- Job: closes the rear of a servo motor over its feedback parts, and comes off for service
- Datum: the housing's flat rear face, centred on the shaft axis
- Housing outline there: 113.8 mm square with 20.4 mm corners
- Four M4 threads, 10.5 mm deep, on a 92 mm square
- A sponge gasket lies between: 111.6 mm square, 19.3 mm corners, 2 mm thick, to be squeezed to 1.25 mm and no further
- Chips and coolant gather behind the motor, so no screw head may stand proud
- Protection IP64; no load but handling
- 8,000 a year

A soft gasket needs a metal stop, or the screws decide how far it is crushed. The cover therefore has a rebate 1.25 mm deep, with a rim 1 mm wide that lands on the housing.

It is die cast in A380, which forms rebate, rim and outline in one shot. The cover is 6.5 mm deep, so the countersunk M4 heads lie flush and metal remains beneath them. An M4 by 14 screw then reaches 7.5 mm into the housing. Between the screws an eight-sided dish thins the wall to 2.5 mm and saves metal where nothing bears on it.

The sides have 2 degrees of draft. The screw holes are cored small and then drilled and countersunk in a jig, the only cutting the part needs.

CAD program (FreeCAD, mm):

```python
"""Rear cover."""

import math
import FreeCAD as App
import Part
from FreeCAD import Vector

TIE_SQUARE = 92
GASKET_ROOM = 1.25
M4_CLEAR = 4.5
COVER_DEPTH = 6.5
COVER_WALL, COVER_RIM, COVER_SINK = 2.5, 1, 9
REAR_FRAME = 113.8
REAR_FRAME_R = 20.4


def polar(radius, degrees):
    return radius * math.cos(math.radians(degrees)), radius * math.sin(math.radians(degrees))


def rounded(corners, z):
    """For each corner of a closed outline, the start, middle and end of its radius."""
    points = [Vector(x, y, z) for x, y, radius in corners]
    for k, corner in enumerate(corners):
        here = points[k]
        back = (points[k - 1] - here).normalize()
        ahead = (points[(k + 1) % len(points)] - here).normalize()
        radius, half = corner[2], back.getAngle(ahead) / 2
        leg = radius / math.tan(half)
        middle = (back + ahead).normalize() * (radius / math.sin(half) - radius)
        yield [here + back * leg, here + middle, here + ahead * leg]


def profile(corners, z):
    """A closed outline; the third number in a corner is its radius."""
    bends = list(rounded(corners, z))
    edges = []
    for bend, following in zip(bends, bends[1:] + bends[:1]):
        edges.append(Part.Arc(*bend).toShape())
        edges.append(Part.makeLine(bend[-1], following[0]))
    return Part.Wire(edges)


def around(corners, count, start=0):
    """These corners, repeated round the axis."""
    turns = [polar(1, start + 360 / count * k) for k in range(count)]
    return [(u * c - v * s, u * s + v * c, radius) for c, s in turns for u, v, radius in corners]


def cover_frame(outward=0):
    """Corners of the cover's square outline."""
    half = REAR_FRAME / 2 + outward
    return around([(half, half, REAR_FRAME_R + outward)], 4)


def cover_dish(outward=0):
    """Corners of the eight-sided dish in the cover, between its screws."""
    out, radius = REAR_FRAME / 2 - 5 + outward, 4 + outward
    half = 29 + outward * math.tan(math.radians(22.5))
    return around([(out, -half, radius), (out, half, radius)], 4)


def drafted(outline, depth, taper, outward=0):
    """A solid from the cover's inner side down, narrowing by the taper."""
    narrowing = depth * math.tan(math.radians(taper))
    top = profile(outline(outward), COVER_DEPTH)
    bottom = profile(outline(outward - narrowing), COVER_DEPTH - depth)
    return Part.makeLoft([top, bottom], True, True)


def edges_at(shape, z):
    return [e for e in shape.Edges if abs(e.CenterOfMass.z - z) < 0.01]


# the outer face lies on z = 0
cover = drafted(cover_frame, COVER_DEPTH, 2)
cover = cover.makeFillet(1.5, edges_at(cover, 0))

# the gasket lies in a rebate, whose rim bears on the housing; the middle is dished
cover = cover.cut(drafted(cover_frame, GASKET_ROOM, 8, -COVER_RIM))
cover = cover.cut(drafted(cover_dish, COVER_DEPTH - COVER_WALL, 5))
cover = cover.makeFillet(1.5, edges_at(cover, COVER_WALL))

# countersunk screw holes, 90 degrees
hole_r, sink_r = M4_CLEAR / 2, COVER_SINK / 2
section = Part.makePolygon([
    Vector(0, 0, 0),
    Vector(sink_r, 0, 0),
    Vector(hole_r, 0, sink_r - hole_r),
    Vector(hole_r, 0, COVER_DEPTH),
    Vector(0, 0, COVER_DEPTH),
    Vector(0, 0, 0),
])
screw = Part.Face(section).revolve(Vector(0, 0, 0), Vector(0, 0, 1), 360)
for x in (-TIE_SQUARE / 2, TIE_SQUARE / 2):
    for y in (-TIE_SQUARE / 2, TIE_SQUARE / 2):
        cover = cover.cut(screw.translated(Vector(x, y, 0)))

result = cover
Part.show(result)
```
